- Carries a spool of welding wire beside a robot's turret, and guides the wire into its conduit.
- Datum: the spool's axis on the face that carries the spindle; x forward, z up, y out toward the spool.
- Support: a 6 mm bracket behind, with three M6 screws at x = -50, z = -98, -128 and -158. The bracket's own three M8 screws, at x = 16, z = -95, -119 and -143, are driven from the front, so a 14 mm way to each stays open.
- Spindle: three M6 screws on a 60 mm circle, from behind.
- Guard: three M4 screws on a 92 mm circle, from the front. It reaches 169 mm from the axis.
- Spool: up to 20 kg, its middle at y = 67. A full coil is 262 mm across, and wire leaves upward from its rear.
- Conduit fitting: a 15.5 mm spigot above the spool, with two M6 screws 34 mm to either side of it along y.
- Spatter and dust; 600 a year.

One piece of plate can both hold the spindle and reach over the spool, so this is laser-cut S235 with a single bend, painted.

The spool's 200 N acts 71 mm from the plate's middle: 14 N m. At the top bracket screw, where it is 46 mm wide less a 6 mm thread, 8 mm plate sees 6 × 14,200 / (40 × 8²) = 33 MPa. Eight millimetres also gives the bracket, guard and conduit screws threads in the plate itself.

The top is bent outward into an 88 mm wide tab, 171 mm above the spool's axis, where it clears the guard. Its 16 mm hole lies 130 mm behind the axis and 65 mm out. That is almost straight above the rear of a full coil and the middle of its width, so the wire runs up with little side pull.

CAD program (build123d, mm):

```python
"""Spool arm. The axes lie as in the brief, whose datum is at (-34, 199, 430) here."""

import math
from collections import namedtuple
from build123d import *

UP = Rot(0, 0, 0)
DOWN = Rot(180, 0, 0)
LEFT = Rot(-90, 0, 0)
RIGHT = Rot(90, 0, 0)
AHEAD = Rot(0, 90, 0)
STOCK = 2.5  # on cast faces that are machined
Thread = namedtuple("Thread", "pitch clearance counterbore head key")
METRIC = {3: Thread(0.5, 3.4, 6, 5.5, 2.5), 4: Thread(0.7, 4.5, 8, 7, 3), 5: Thread(0.8, 5.5, 9.5, 8.5, 4), 6: Thread(1, 6.6, 11, 10, 5), 8: Thread(1.25, 9, 14, 13, 6), 10: Thread(1.5, 11, 17.5, 16, 8),
          12: Thread(1.75, 13.5, 20, 18, 10)}
Screws = namedtuple("Screws", "m length grip places")  # places: under the heads, +z outward; grip: from there to the tapped face


def circle_of(diameter, angles, z=0):
    return [Rot(0, 0, angle) * Pos(diameter / 2, 0, z) for angle in angles]


def evenly(count, start=0):
    return [start + 360 * k / count for k in range(count)]


def moved(screws, place):
    return screws._replace(places=[place * p for p in screws.places])


SPOOL_X = -34
SPOOL_Z = 430
BRACKET_THICK = 6
BRACKET_LOW = 256
SPOOL_ARM_Y, SPOOL_ARM_THICK, TAB_Z, TAB_BEND, TAB_X, TAB_END = 191, 8, 601, 10, (-184, -96), 318
GUARD_THICK = 2.9
SPOOL = Pos(SPOOL_X, SPOOL_ARM_Y + SPOOL_ARM_THICK, SPOOL_Z) * LEFT
SPOOL_ARM_SCREWS = Screws(6, 12, BRACKET_THICK, [Pos(-84, SPOOL_ARM_Y - BRACKET_THICK, z) * RIGHT for z in (272, 302, 332)])
SPINDLE_SCREWS = Screws(6, 16, SPOOL_ARM_THICK, [DOWN * p for p in circle_of(60, evenly(3, 90), SPOOL_ARM_THICK)])
GUARD_SCREWS = Screws(4, 10, GUARD_THICK, circle_of(92, evenly(3, 90), GUARD_THICK))
WIRE_INLET, INLET_HOLE = Pos(-164, 264, TAB_Z + SPOOL_ARM_THICK), 16
INLET_SCREWS = Screws(6, 12, 4, [Pos(0, y, 4) for y in (-34, 34)])
J6_AXIS = AHEAD * Rot(0, 0, 90)  # x to the robot's left, y up


def tangents(circles, inset=0):
    """For each circle of an outline: its centre, its radius, and the angles at which the outline meets and leaves it."""
    circles = [(x, y, r - inset) for x, y, r in circles]
    normals = []
    for (x0, y0, r0), (x1, y1, r1) in zip(circles, circles[1:] + circles[:1]):
        normals.append(math.atan2(y1 - y0, x1 - x0) - math.acos((r0 - r1) / math.hypot(x1 - x0, y1 - y0)))
    return [(x, y, r, a, a + (b - a) % math.tau - math.tau * (r < 0)) for (x, y, r), a, b in zip(circles, normals[-1:] + normals, normals)]


def outline(circles, inset=0):
    """The face inside an outline of arcs and their common tangents."""
    arcs = [[Vector(x + r * math.cos(t), y + r * math.sin(t)) for t in (a, (a + b) / 2, b)] for x, y, r, a, b in tangents(circles, inset)]
    edges = []
    for arc, following in zip(arcs, arcs[1:] + arcs[:1]):
        edges += [Edge.make_three_point_arc(*arc), Edge.make_line(arc[2], following[0])]
    return Face(Wire(edges))


def prism(face, high, place=UP):
    return place * Solid.extrude(face, (0, 0, high))


def rod(diameter, low, high, place=UP):
    return place * Solid.make_cylinder(diameter / 2, high - low, Plane.XY.offset(low))


def revolved(profile, place=UP):
    """A profile of (diameter, z) turned about z. A third number chamfers that corner."""
    points = []
    for before, (d, z, *size), after in zip(profile[-1:] + profile, profile, profile[1:] + profile[:1]):
        here = Vector(d / 2, 0, z)
        points += [here + (Vector(p[0] / 2, 0, p[1]) - here).normalized() * size[0] for p in (before, after)] if size else [here]
    return place * Solid.revolve(Face(Wire.make_polygon(points)), 360, Axis.Z)


def cut(*tools):
    add(list(tools), mode=Mode.SUBTRACT)


def spot(places, diameter, above=2 * STOCK):
    """Spot faces: all that stands above each place is taken off."""
    cut(*(rod(diameter, 0, above, p) for p in places))


def drill(places, diameter, depth):
    cut(*(rod(diameter, -depth, 0, p) for p in places))


def clearance(screws, sunk=0, depth=None):
    """Clearance holes, counterbored from `sunk` above the heads' seats."""
    drill(screws.places, METRIC[screws.m].clearance, depth or screws.grip)
    if sunk:
        spot(screws.places, METRIC[screws.m].counterbore, sunk)


def tap(places, m, depth, pitch=None):
    """Blind threads, with the tapping drill's run-out under them."""
    pitch = pitch or METRIC[m].pitch
    floor = depth + 2 * pitch
    cut(*(revolved([(0, 0), (0, -floor - 0.3 * (m - pitch)), (m - pitch, -floor), (m - pitch, -depth), (m, -depth), (m, 0)], p) for p in places))


def mouths(screws):
    return [p * Pos(0, 0, -screws.grip) for p in screws.places]


def thread_depth(screws):
    return screws.length - screws.grip + 2 * METRIC[screws.m].pitch


def tapped(screws, through=0):
    """The threads that a set of screws goes into: blind, or through a wall of that thickness."""
    if through:
        drill(mouths(screws), screws.m, through)
    else:
        tap(mouths(screws), screws.m, thread_depth(screws))


def bent(points, thick, radius, wide):
    """A strip of sheet along a centre line in XY, with inner bend radius `radius`, from z = 0 to `wide`."""
    with BuildSketch() as strip:
        with BuildLine():
            FilletPolyline(*points, radius=radius + thick / 2)
        trace(line_width=thick)
    return Solid.extrude(strip.face(), (0, 0, wide))


TAB_ROOT = TAB_Z - TAB_BEND - 6
SPOOL_ARM = [(-92, BRACKET_LOW + 12, 12), (-72, BRACKET_LOW + 12, 12), (-20, 336, -38), (SPOOL_X, SPOOL_Z, 52), (-78, 530, 40), (TAB_X[1] - 3, TAB_ROOT, 3), (TAB_X[0] + 3, TAB_ROOT, 3), (-204, 420, -100)]

half = SPOOL_ARM_THICK / 2
with BuildPart() as arm:
    add(prism(outline(SPOOL_ARM), SPOOL_ARM_THICK, Pos(0, SPOOL_ARM_Y + SPOOL_ARM_THICK, 0) * RIGHT))
    line = [(SPOOL_ARM_Y + half, TAB_ROOT), (SPOOL_ARM_Y + half, TAB_Z + half), (TAB_END, TAB_Z + half)]
    add(Pos(TAB_X[0], 0, 0) * J6_AXIS * bent(line, SPOOL_ARM_THICK, TAB_BEND, TAB_X[1] - TAB_X[0]))
    tapped(SPOOL_ARM_SCREWS, through=SPOOL_ARM_THICK)
    clearance(moved(SPINDLE_SCREWS, SPOOL))
    tapped(moved(GUARD_SCREWS, SPOOL), through=SPOOL_ARM_THICK)
    drill([WIRE_INLET], INLET_HOLE, SPOOL_ARM_THICK)
    tapped(moved(INLET_SCREWS, WIRE_INLET), through=SPOOL_ARM_THICK)

result = arm.part
```
